Inside the steering pivot of a robot car, two ball bearings need their inner rings held apart so that a nut can lock them to the shaft. The bearings are 5 × 11 × 4 mm, with 0.8 mm flanges outside the two ends of a housing 17 mm long, and their outer rings are a light press in its 11 mm bore. Their inner rings are 6.2 mm outside; the shields beside these start at 6.3 mm and lie 0.3 mm below the face. With the nut tight, the second flange should stand 0.1 mm off the housing, so that the clamping doesn't load the balls. The piece goes in before the second bearing. The shaft then enters blind, first with a 3 mm tip, then a 4 mm thread, then its tapered 5 mm journal. The yearly need is two.

The length follows from the stack: 17 + 2 × 0.8 - 2 × 4 = 10.6 mm between the bearings with both flanges on the housing, so 10.7 mm gives the 0.1 mm. The part is turned from 6061 aluminium and faced at both ends, since that length is what counts.

The bore is 5.1 mm and the body 6.7 mm. A 0.2 mm chamfer brings the end faces down to 6.3 mm, so they press on the inner rings and stay off the shields.

A plain tube would drop to the side of the 11 mm bore and block the shaft. A collar in the middle, 10 mm across and 2 mm long, keeps it within 0.5 mm of the axis. That leaves the 4 mm thread just enough room to pass, and the journal's taper then lifts the spacer to the centre. Once clamped, the collar turns clear of the housing.

The model, in build123d:

```python
"""Pivot spacer."""

from build123d import *

SIDES = (-1, 1)  # lower and upper edge of the collar
LEAD = 0.3  # lead-in chamfer
END_PLAY = 0.1  # gap behind the second bearing's flange
SPACER_COLLAR = 2
CHASSIS_Z, CHASSIS_T = 10, 2  # the car's chassis plate: height of its underside above the track, and thickness
DECK = CHASSIS_Z + CHASSIS_T
RISER_SIZE = (10, 30, 12)
BRIDGE_Z, BRIDGE_T = DECK + RISER_SIZE[2], 3
BRIDGE_TOP = BRIDGE_Z + BRIDGE_T
PIVOT_BEARING, PIVOT_FLANGE = (5, 11, 4), (12.6, 0.8)  # MF115ZZ
HOUSING_BELOW = 13
HOUSING_ABOVE = 4
LOWER_BEARING = BRIDGE_TOP - HOUSING_BELOW - PIVOT_FLANGE[1]
UPPER_BEARING_TOP = BRIDGE_TOP + HOUSING_ABOVE + END_PLAY + PIVOT_FLANGE[1]


def flat(points, corner=0):
    with BuildSketch() as sketch:
        with BuildLine():
            Polyline(*points, close=True)
        make_face()
        if corner:
            fillet(sketch.vertices(), corner)
    face = sketch.sketch.face()
    return face if face.normal_at().Z > 0 else -face


def half_section(corners):
    """The section of a turned piece from (diameter, z) corners; a third number chamfers the corner."""
    spots, points = [Vector(c[0] / 2, c[1]) for c in corners], []
    for k, (corner, spot) in enumerate(zip(corners, spots)):
        beside = (spots[k - 1], spots[(k + 1) % len(spots)])
        points += [spot + (p - spot).normalized() * corner[2] for p in beside] if len(corner) > 2 else [spot]
    return Plane.XZ * flat(points)


bearing = PIVOT_BEARING
length = UPPER_BEARING_TOP - LOWER_BEARING - 2 * PIVOT_BEARING[2]

bore, d, collar = bearing[0] + 0.1, bearing[0] + 1.7, bearing[1] - 1
low, high = ((length + s * SPACER_COLLAR) / 2 for s in SIDES)
with BuildPart() as piece:
    revolve(half_section([(bore, 0), (d, 0, 0.2), (d, low), (collar, low, LEAD), (collar, high, LEAD), (d, high), (d, length, 0.2), (bore, length)]), Axis.Z)

result = piece.part
```
